Coolant and a little grease must not pass between a robot's elbow housing and its rear cover, which are both machined flat, stay still against each other and come apart for service. The cover's rim is 125.4 by 94 mm with 8 mm corners and 4.5 mm wide, and it widens to 12.4 mm bosses round four M4 screws at ±55 mm along and ±39 mm across from the centre. The joint must hold IP67, and 2,000 seals are needed a year.

Two flat faces and a narrow rim call for a flat seal rather than a cord, which would need a groove in a 4.5 mm wall. Nitrile sheet stands coolant and grease, and a steel-rule die cuts the whole ring in one stroke, without a joint that could leak.

The sheet is 0.6 mm thick and meant to be squeezed to 0.5 mm, or 17 %. Nothing stops the faces at that gap, so the screw torque has to be controlled. The outline lies 0.2 mm inside the rim and the band is 4 mm wide, which keeps it on the 4.5 mm face as it is laid. Rubber keeps its volume, so at 0.5 mm the band spreads to about 4 x 0.6 / 0.5 = 4.8 mm, or 0.4 mm a side, and a line of some 0.2 mm shows outside the rim. That does the seal no harm.

At each screw the band widens to an eye of 10.6 mm round a 4.5 mm hole. That leaves 3 mm of rubber round the screw and stays on the boss.

The part in build123d (millimetres):

```python
"""Elbow gasket. It lies on z = 0, with the centre of the cover's rim at x = 63, y = 0 and the rim's length along x."""

import math
from types import SimpleNamespace as Sizes
from build123d import *

GASKET_T = 0.6
CLEARANCE = {2.5: 2.9, 3: 3.4, 4: 4.5, 5: 5.5, 6: 6.6, 8: 9}
GASKET_W, GASKET_INSET, GASKET_EYE = 4, 0.2, 10.6
ELBOW_Y = 47
ELBOW_EDGE = 8
ELBOW_COVER = Sizes(length=126, crown_x=80, crown=(70, 110, 26), seat=3.5, screws=[(8, -39), (8, 39), (118, -39), (118, 39)])


def polar(radius, angle):
    return radius * math.cos(math.radians(angle)), radius * math.sin(math.radians(angle))


def corners(x0, x1, y0, y1, r):
    """The circles of a rectangle with round corners."""
    return [(x0 + r, y0 + r, r), (x1 - r, y0 + r, r), (x1 - r, y1 - r, r), (x0 + r, y1 - r, r)]


def tangents(circles, grow=0):
    """For each circle of an anticlockwise outline: centre, radius, and the angles of the normals where the outline meets and leaves it."""
    leave = [math.degrees(math.atan2(b[1] - a[1], b[0] - a[0]) - math.acos((a[2] - b[2]) / math.dist(a[:2], b[:2]))) for a, b in zip(circles, circles[1:] + circles[:1])]
    arcs = []
    for (x, y, r), first, last in zip(circles, leave[-1:] + leave, leave):
        turn = (last - first) % 360 if r > 0 else -((first - last) % 360)
        arcs.append((Vector(x, y), r + grow, first, first + turn))
    return arcs


def outline(circles, grow=0):
    """The face inside a chain of circles and their tangents, grown all round."""
    arcs = [[centre + polar(r, a) for a in (first, (first + last) / 2, last)] for centre, r, first, last in tangents(circles, grow)]
    edges = [edge for arc, after in zip(arcs, arcs[1:] + arcs[:1]) for edge in (Edge.make_three_point_arc(*arc), Edge.make_line(arc[2], after[0]))]
    return Face(Wire(edges))


ELBOW_RIM = corners(0.3, ELBOW_COVER.length - 0.3, -ELBOW_Y, ELBOW_Y, ELBOW_EDGE)
rim = ELBOW_RIM
screws = ELBOW_COVER.screws
window = None
hole = CLEARANCE[4]
t = GASKET_T

with BuildSketch() as opening:
    add(outline(window) if window else outline(rim, -GASKET_INSET - GASKET_W))
    with Locations(*screws):
        Circle(GASKET_EYE / 2, mode=Mode.SUBTRACT)
with BuildPart() as seal:
    with BuildSketch():
        add(outline(rim, -GASKET_INSET))
        add(opening.sketch.faces().sort_by(SortBy.AREA)[-1], mode=Mode.SUBTRACT)
        with Locations(*screws):
            Circle(hole / 2, mode=Mode.SUBTRACT)
    extrude(amount=t)

result = seal.part
```
